This part carries the cutting motor of a robotic mower and slides it up and down by 45 mm through a 78 mm hole in the floor. From the motor's mounting face and shaft axis, the motor stands 58 mm up and 50 mm across, with four M4 screws, each with a sealing ring under its head, on a 19 mm radius, a 16 mm pilot and a 10 mm shaft pointing down through a 22 × 7 mm seal; two 8 mm guide rods stand 45 mm behind the shaft and 30 mm each side, in flanged bushes of 10 mm outside and 15 mm flange, with a lead screw midway whose nut has a 10.2 mm body, a 22 mm flange and two screws 8 mm each side. In the top position the upper end stop is 100.5 mm up and the lower one 24.5 mm, and a rubber boot grips a round of 59 to 60 mm at 25.5 mm; the underside is wet, torque peaks at 0.5 N m, a 6 × 3 mm magnet 36 mm ahead of the shaft marks the top position, and 60,000 are made yearly.

The cup must be stiff, watertight below and light enough for a small screw, so it is moulded in glass-filled nylon. Its wall is about 2.7 mm, and it is 59 mm across at the floor and 61 at the rim; the taper is the mould's draft. The 3.5 mm floor takes the motor's screws, and a short neck below holds the shaft seal.

A flange at the rim reaches back to the rods. The stops are 76 mm apart and the stroke is 45, which leaves 31 mm for the guides: bosses 29 mm long with a 1 mm bush flange at each end. The nut sits between them in the same plane, so its pull doesn't tilt the cup. The weight of motor and disc does, as it hangs 45 mm ahead of the rods, and the bushes carry that moment. Ribs tie the bosses to the wall.

Moulded bores that long would taper, so they are cored small and reamed to 10 mm. The guides are short for a disc that hangs far below them, and play in the bushes shows at the blades. That is the price of the low build.

The model, in build123d:

```python
"""Motor cup, in its top position. The shaft's axis is x = y = 0, y points to the rear and z up;
the motor's mounting face lies at z = 89.5, so take 89.5 off a height here to get the brief's."""

import math
from build123d import *

CORE_DRAFT = 0.6
PILOT = {2.9: 2.4, 3.5: 2.9, 4.2: 3.5}  # cored holes for thread-forming screws
CUP_R, CUP_FLOOR, CUP_TOP, MOTOR_SCREW_R = 30, 89.5, 182, 19
ROD_X = 30
SCREW_Y = 45
GUIDE_BORE = 10
GUIDE_ENDS = (160, 189)
RODS = [(ROD_X, SCREW_Y), (-ROD_X, SCREW_Y)]  # in line with the lead screw, whose pull so cannot cock the slide


def tan(degrees):
    return math.tan(math.radians(degrees))


def polar(r, degrees):
    return r * math.cos(math.radians(degrees)), r * math.sin(math.radians(degrees))


def whole(half):
    """The outline of which this is the +x side."""
    return [*half, *[(-x, y, r) for x, y, r in reversed(half)]]


def oblong(w, l, r=0, at=(0, 0)):
    return [(at[0] + i * w / 2, at[1] + j * l / 2, r) for i, j in ((1, -1), (1, 1), (-1, 1), (-1, -1))]


def corners(outline):
    """Each corner with the directions into it and out of it."""
    spots = [Vector(p[0], p[1]) for p in outline]
    for k, p in enumerate(outline):
        yield spots[k], p[2] if len(p) > 2 else 0, (spots[k] - spots[k - 1]).normalized(), (spots[(k + 1) % len(spots)] - spots[k]).normalized()


def inset(outline, by):
    """The outline moved inward, with its radii."""
    moved = []
    for p, r, a, b in corners(outline):
        q = p + Vector(-a.Y - b.Y, a.X + b.X) * (by / (1 + a.dot(b)))
        moved.append((q.X, q.Y, r and max(r - by * math.copysign(1, a.cross(b).Z), 0.5)))
    return moved


def loop(outline, height=0):
    """The outline as a wire, at a height or on a sloping plane height(x, y)."""
    lift = lambda p: Vector(p.X, p.Y, height(p.X, p.Y) if callable(height) else height)
    ends, arcs, edges = [], [], []
    for p, r, a, b in corners(outline):
        half = math.acos(max(-1, min(1, a.dot(b)))) / 2
        start, end = lift(p - a * r * math.tan(half)), lift(p + b * r * math.tan(half))
        ends.append((start, end))
        if not r:
            arcs.append([])
        elif callable(height):
            arcs.append([Edge.make_bezier(start, lift(p), end, weights=[1, math.cos(half), 1])])
        else:
            arcs.append([Edge.make_three_point_arc(start, lift(p + (b - a).normalized() * (r / math.cos(half) - r)), end)])
    for k, arc in enumerate(arcs):
        edges += [*arc, Edge.make_line(ends[k][1], ends[(k + 1) % len(ends)][0])]
    return Wire(edges)


def slab(outline, *levels):
    """A solid through the outline at each level (inset, height)."""
    return Solid.make_loft([loop(inset(outline, by), height) for by, height in levels], ruled=True)


def prism(outline, z0, z1, draft=0, by=0):
    """The outline, inset at z0, extruded to z1; draft narrows it on the way."""
    if not draft:
        return Solid.extrude(Face(loop(inset(outline, by), z0)), (0, 0, z1 - z0))
    return slab(outline, (by, z0), (by + abs(z1 - z0) * tan(draft), z1))


def pin(d, z0, z1, at=(0, 0), draft=0):
    """A round boss or hole, d across at z0; draft narrows it toward z1."""
    plane, length = Plane((at[0], at[1], z0), x_dir=(1, 0, 0), z_dir=(0, 0, z1 - z0)), abs(z1 - z0)
    return Solid.make_cone(d / 2, d / 2 - length * tan(draft), length, plane) if draft else Solid.make_cylinder(d / 2, length, plane)


def pilot(screw, mouth, end, at):
    """The cored hole for a thread-forming screw."""
    return pin(PILOT[screw] + 0.1, mouth, end, at, CORE_DRAFT)


def rib(a, b, z0, z1, thick=1.6, draft=0.6):
    """A rib from a to b that stands on z0; thick is taken at its tip."""
    way = Vector(b[0] - a[0], b[1] - a[1])
    grow = abs(z1 - z0) * tan(draft)
    return Pos((a[0] + b[0]) / 2, (a[1] + b[1]) / 2) * Rot(0, 0, math.degrees(math.atan2(way.Y, way.X))) * slab(oblong(way.length, thick), (-grow, z0), (0, z1))


def section(profile):
    """The half section (r, z, radius) of a round piece, as a face beside the z axis."""
    return Plane.XZ * Face(loop(profile))


def turned(profile):
    return Solid.revolve(section(profile), 360, Axis.Z)


def both(shape):
    return [shape, shape.mirror(Plane.YZ)]


def motor_screws():
    return [polar(MOTOR_SCREW_R, 45 + 90 * k) for k in range(4)]


top, low = CUP_TOP - 1, CUP_FLOOR - 3.5
with BuildPart() as cup:
    add(turned([(0, low - 5), (13.6, low - 5), (14, low), (CUP_R - 0.5, low, 2), (CUP_R + 0.5, top), (0, top)]))
    add(prism(whole([(8, -42, 5), (33, -14, 10), (ROD_X + 4, SCREW_Y, 0), (ROD_X, SCREW_Y + 5, 0), (12, SCREW_Y + 12, 8)]), top - 3.5, top))
    add([pin(15, top - 1.7, end, at, CORE_DRAFT) for at in RODS for end in GUIDE_ENDS])
    add([r for a, b in (((27.6, 9), (ROD_X, SCREW_Y - 6)), ((12, 26), (ROD_X - 4, SCREW_Y - 4.4))) for r in both(rib(a, b, top - 1, top - 15, 2))])
    add([pin(7, top - 1, top - 9, (x, SCREW_Y), 1) for x in (8.5, -8.5)] + [pin(10, top - 1, top - 5, (0, -36), 1)])
    add(turned([(0, low - 6), (11, low - 6), (11, low + 2), (8.05, low + 2), (8.05, CUP_FLOOR), (CUP_R - 3.3, CUP_FLOOR, 1), (CUP_R - 2.2, top + 1), (0, top + 1)]), mode=Mode.SUBTRACT)
    holes = [pin(GUIDE_BORE, GUIDE_ENDS[0] - 1, GUIDE_ENDS[1] + 1, at) for at in RODS] + [pin(4.5, 80, 92, at) for at in motor_screws()]
    holes += [pin(10.4, top + 1, top - 12, (0, SCREW_Y)), pin(6.05, top + 1, top - 3, (0, -36))] + [pilot(2.9, top + 1, top - 7.5, (x, SCREW_Y)) for x in (8, -8)]
    add(holes, mode=Mode.SUBTRACT)

result = cup.part
```
